Four of these vanes slide in the rotor of a dry vacuum pump and sweep air round a honed iron bore, so 12,000 are needed a year. The bore is 100 mm across and its centre lies 7 from the shaft axis; the end faces are 80.15 apart. The rotor, 85.85 across, has slots 5 wide whose centre planes pass 20 from the axis. Each slot's floor lies 5.5 behind the axis, measured along the slot.

The rotor turns at 1,725 rpm, always with the slot's inner wall (nearer the axis) leading. There is no oil and no room for springs, and the pump may reach 110 °C. At full reach at least half the vane must stay in its slot.

With no oil the vane must lubricate itself, so it is resin-impregnated carbon graphite, milled from plate and ground. It is 4.95 thick and 80.08 long, leaving 0.05 in the slot and 0.07 at the ends.

It is 42 deep. Fully in, its heel clears the slot floor by 2.4; fully out, 24 or more stays guided.

Because the slot is offset, the bore meets the tip at a slant. The tip is an arc of radius 10, centred 4 to the leading side of the vane's mid-plane. Contact then wanders over 3.5 of the thickness and stays 0.7 from either edge.

At about 29 g, rotation presses it out with 17 to 31 N. A groove 16 wide and 0.6 deep down the leading face lets the higher pressure in behind it, while the plain trailing face seals on the slot.

CAD program (build123d, mm):

```python
"""Vane. Its origin is the centre of the curved bevel that rides on the bore."""

from build123d import *

BORE_D = 100
LENGTH = 80
GASKET_T = 0.15
SLOT_W = 5
SLOT_OFF = 20
VANE_T, VANE_L, VANE_HEEL, TIP_R, TIP_OFF = SLOT_W - 0.05, LENGTH + GASKET_T - 0.07, 32, 10, 16  # heel and offset count from the centre of the tip's arc
VENT_W, VENT_DEEP = 16, 0.6  # a groove in the vane's leading face lets the higher pressure under it; the trailing face seals

with BuildPart() as vane:
    with BuildSketch():
        Circle(TIP_R)
        Rectangle(VANE_HEEL, 2 * TIP_R, align=(Align.MAX, Align.CENTER))
        with Locations((0, SLOT_OFF - TIP_OFF)):
            Rectangle(BORE_D, VANE_T, mode=Mode.INTERSECT)
    extrude(amount=VANE_L / 2, both=True)
    with Locations((0, SLOT_OFF - TIP_OFF - VANE_T / 2)):
        Box(BORE_D, 2 * VENT_DEEP, VENT_W, mode=Mode.SUBTRACT)

result = vane.part
```
